At the end of a drone's rear arm, one piece must hold motor, satellite antenna and lamp. Datum: where motor and arm axes cross; x outward, z up the motor's axis.

- Arm: 27 mm tube from inboard, sloping 5.5 degrees down outward, ending 6 mm short of the datum. A top notch, 3.1 wide and 4.3 long, sets its roll. A 7 mm cable and the antenna's 1.4 mm lead come through it.
- Motor base: 74 mm disc, 4 thick, top at z −26.5, M3 screws at x ±18, y ±27, air holes near y ±25. The motor's 78 mm bell spins below it, with its rim at z −31.8.
- Controller on the base: 50 × 26, its middle at x 1.5, capacitors 19 high at x 7 to 28. Keep it dry, behind a foam seal 2.4 wide and 1 thick.
- Antenna: 34 mm foot at x 16, z 33, under a cap 45 outside and 41 inside, starting at z 28.
- Lamp: 28 × 12, facing outward at x 39, z −8.

Peak load: 78 N up, 3.1 N m about the motor's axis. 300 a year.

Socket, motor cover and antenna foot run into one another as hollow shapes at different angles. A mould would need several slides, so at 300 a year the pod is printed in PA12.

The arm's socket is 40 mm long and bored 27.2 mm, which leaves 0.1 mm a side for adhesive. A key fits the tube's notch, and a slit with a cross screw clamps the mouth. Thrust acts 26 mm from the socket's middle and bends the joint with 2 N m. With the motor's 3.1 N m, at right angles to that, it bears 3.7 N m.

The motor cover is a 2.5 mm plate with a skirt round the base. Its screw holes are 4.6 mm, wide enough for steel sleeves, so the screws need not clamp nylon. The controller's room opens onto the base inside a seat 0.7 mm deep, which squeezes the 1 mm foam by 30 per cent. Three vents on each side lie outside that seal and serve the motor's air holes. The antenna stands on a 46 mm post with 2 mm walls.

The model, in CadQuery:

```python
"""Rear pod."""

import math
import cadquery as cq

BOARD_T = 1.6
REAR_DROOP = 5.5
ARM_D = 27
ARM_BORE = 25
GLUE_GAP = 0.2
KEY_WIDTH = 3
KEY_LENGTH = 4
POD_D, POD_TOP, POD_COVER, POD_SKIRT, POD_MOUTH, POD_SOCKET_END, POD_BARREL_D = 79, -24, 2.5, 7, -46, -6, 33
REAR_POST_X = 16
REAR_POST_D = 46
REAR_POST_TOP = 28
POD_CLAMP_X, POD_CLAMP_Z, POD_CLAMP_WIDTH, POD_LAMP_Z, POD_LAMP = -39.5, -18, 13, -8, (28, 12)
POD_RIB_T, POD_RIBS = 1.6, [(-3.9, 9, -21), (0, 14, -14.5), (3.9, 9, -21)]  # on the clamp: place along it, and the lower corner
BASE_D = 74
BASE_SCREWS = (36, 54)
PAD_T = 0.5
ESC_TOP = PAD_T + BOARD_T
ESC_ROOM, POD_GASKET, POD_GASKET_SEAT = (-24.5, 13.7, 34.4), (2.4, 1), 0.7  # the controller's room: back, half width, radius; its gasket: width, thickness
CAN_D = 12.5
CAN_X = (8, 28)
CAN_LIFT = 4.5
LIMITER_D = 4.5
SIDES = (1, -1)


def both_sides(half):
    """A closed outline from its right half."""
    return half + [(-x, y) for x, y in reversed(half) if x]


def block(xs, ys, zs):
    return cq.Workplane(origin=(xs[0], ys[0], zs[0])).box(xs[1] - xs[0], ys[1] - ys[0], zs[1] - zs[0], centered=False)


def rounded(width, height, radius, at=(0, 0)):
    return cq.Sketch().push([at]).rect(width, height).reset().vertices().fillet(radius).reset()


def along(part):
    """Tilt a part drawn on the x axis to the tube's droop."""
    return part.rotate((0, 0, 0), (0, 1, 0), REAR_DROOP)


def barrel(start, d, length):
    """A round bar on the tube's axis."""
    return along(cq.Workplane("YZ", origin=(start, 0, 0)).circle(d / 2).extrude(length))


def controller_room(grow=0.0):
    """Its mouth on the motor's base."""
    back, half, radius = ESC_ROOM
    return rounded(2 * (radius + grow), 2 * (half + grow), 1.5 + grow, (back + radius, 0)).circle(radius + grow, mode="i").reset()


under = POD_TOP - POD_COVER
r, neck = POD_BARREL_D / 2, POD_BARREL_D / 2 - 0.8
centre, big = REAR_POST_X, REAR_POST_D / 2

# Motor cover, neck, tube socket and the antenna's foot in one piece
body = (
    cq.Workplane(origin=(0, 0, POD_TOP - POD_SKIRT))
    .circle(POD_D / 2)
    .extrude(POD_SKIRT)
    .faces(">Z")
    .edges()
    .fillet(1.5)
)
sections = [
    rounded(centre + 8 - back, width, corner, ((centre + 8 + back) / 2, 0)).moved(cq.Location(cq.Vector(0, 0, z)))
    for z, back, width, corner in (
        (POD_TOP - 1, -33, 2 * neck + 9, 10),
        (POD_TOP + 4, -30, 2 * neck + 2, 8),
        (-1, -31, 2 * neck, 8),
    )
]
body = body.union(cq.Workplane().placeSketch(*sections).loft(ruled=True))
body = body.union(barrel(POD_MOUTH, POD_BARREL_D, centre - POD_MOUTH - 4))
body = body.union(barrel(POD_MOUTH + 1.5, POD_BARREL_D + 2, 10))

post = [(0, under), (big, under), (big, REAR_POST_TOP), (big - 2.6, REAR_POST_TOP), (big - 2.6, REAR_POST_TOP + 5), (0, REAR_POST_TOP + 5)]
body = body.union(
    cq.Workplane("XZ", origin=(centre, 0, 0)).polyline(post).close().revolve(360, (0, 0, 0), (0, 1, 0))
)

# clamp lugs
body = body.union(along(
    cq.Workplane("XZ", origin=(0, POD_CLAMP_WIDTH / 2, 0))
    .placeSketch(rounded(10, 12, 3.5, (POD_CLAMP_X, POD_CLAMP_Z + 1.5)))
    .extrude(POD_CLAMP_WIDTH)
))
for x, y, z in POD_RIBS:
    body = body.union(along(
        cq.Workplane("YZ", origin=(POD_CLAMP_X + x - POD_RIB_T / 2, 0, 0))
        .polyline(both_sides([(y, z), (r + 0.5, -10), (r + 0.5, 0)]))
        .close()
        .extrude(POD_RIB_T)
    ))

# raised pads with a blind dimple, for looks: they take no fastener
pad = (
    cq.Workplane(origin=(POD_CLAMP_X, 0, math.hypot(9, 13)))
    .circle(3)
    .extrude(3.5)
    .faces(">Z")
    .workplane()
    .hole(3, 1.5)
)
for side in SIDES:
    body = body.union(along(pad.rotate((0, 0, 0), (1, 0, 0), side * math.degrees(math.atan2(9, 13)))))

lamp_x = centre + big
body = body.union(
    cq.Workplane("YZ", origin=(lamp_x - 2.5, 0, POD_LAMP_Z))
    .placeSketch(rounded(POD_LAMP[1] + 4, POD_LAMP[0] + 4, 7.9))
    .extrude(3)
)
body = body.cut(cq.Workplane(origin=(0, 0, under)).circle((BASE_D + 0.4) / 2).extrude(-POD_SKIRT))

hollow = [(0, POD_TOP), (big - 2, POD_TOP), (big - 2, REAR_POST_TOP - 2), (7, REAR_POST_TOP + 3), (7, REAR_POST_TOP + 5), (0, REAR_POST_TOP + 5)]
body = body.cut(
    cq.Workplane("XZ", origin=(centre, 0, 0)).polyline(hollow).close().revolve(360, (0, 0, 0), (0, 1, 0))
)
body = body.union(barrel(POD_SOCKET_END, POD_BARREL_D - 2, 2))  # the socket's floor keeps a wall to the hollow post

# room for the controller, its gasket and the capacitors
floor = cq.Workplane(origin=(0, 0, under))
body = body.cut(floor.placeSketch(controller_room()).extrude(POD_COVER))
body = body.cut(floor.placeSketch(controller_room(POD_GASKET[0] + 0.1)).extrude(POD_GASKET_SEAT))
body = body.cut(block((ESC_ROOM[0], centre + 3), (-ESC_ROOM[1], ESC_ROOM[1]), (under, -16)))
body = body.cut(block((CAN_X[0] - 2, CAN_X[1] + 0.4), (-CAN_D - 0.4, CAN_D + 0.4), (under, under + ESC_TOP + CAN_LIFT + CAN_D + 0.3)))
body = body.cut(block((POD_SOCKET_END + 1.5, centre), (-11, 11), (under, 7)))

# tube socket with a chamfered mouth, and its key
socket = (ARM_D + GLUE_GAP) / 2
body = body.cut(along(
    cq.Workplane("XY")
    .polyline([
        (POD_MOUTH - 1, 0),
        (POD_MOUTH - 1, socket + 0.6),
        (POD_MOUTH, socket + 0.6),
        (POD_MOUTH + 0.6, socket),
        (POD_SOCKET_END, socket),
        (POD_SOCKET_END, 0),
    ])
    .close()
    .revolve(360, (0, 0, 0), (1, 0, 0))
))
body = body.union(along(
    cq.Workplane(origin=(0, 0, ARM_BORE / 2 - 0.5))
    .placeSketch(rounded(KEY_LENGTH + 2, KEY_WIDTH, 1, (POD_SOCKET_END + 1 - KEY_LENGTH / 2, 0)))
    .extrude(2)
))
body = body.cut(barrel(POD_SOCKET_END, 23, centre - POD_SOCKET_END - 4))

# clamp slit
body = body.cut(along(
    cq.Workplane("XZ", origin=(0, 0.6, 0))
    .placeSketch(rounded(16, 16, 0.5, (POD_MOUTH + 5, -17)))
    .extrude(1.2)
))
clamp = cq.Workplane("XZ", origin=(POD_CLAMP_X, 0, POD_CLAMP_Z))
body = body.cut(along(clamp.circle(3.2 / 2).extrude(8)))
body = body.cut(along(cq.Workplane("XZ", origin=(POD_CLAMP_X, 0, POD_CLAMP_Z)).circle(2.3 / 2).extrude(-8)))

body = body.cut(
    cq.Workplane("YZ", origin=(lamp_x - 6, 0, POD_LAMP_Z))
    .placeSketch(rounded(POD_LAMP[1] + GLUE_GAP, POD_LAMP[0] + GLUE_GAP, 6))
    .extrude(8)
)
body = body.cut(
    cq.Workplane(origin=(0, 0, under))
    .rect(*BASE_SCREWS, forConstruction=True)
    .vertices()
    .circle((LIMITER_D + 0.1) / 2)
    .extrude(POD_COVER)
)

for x in (-9, 0, 9):
    vent = (
        cq.Workplane(origin=(0, 0, under))
        .polyline([(x - 5, 23), (x + 2, 23), (x + 5, 32), (x - 2, 32)])
        .close()
        .extrude(POD_COVER)
        .edges("|Z")
        .fillet(1.2)
    )
    body = body.cut(vent).cut(vent.mirror("XZ"))

result = body
```
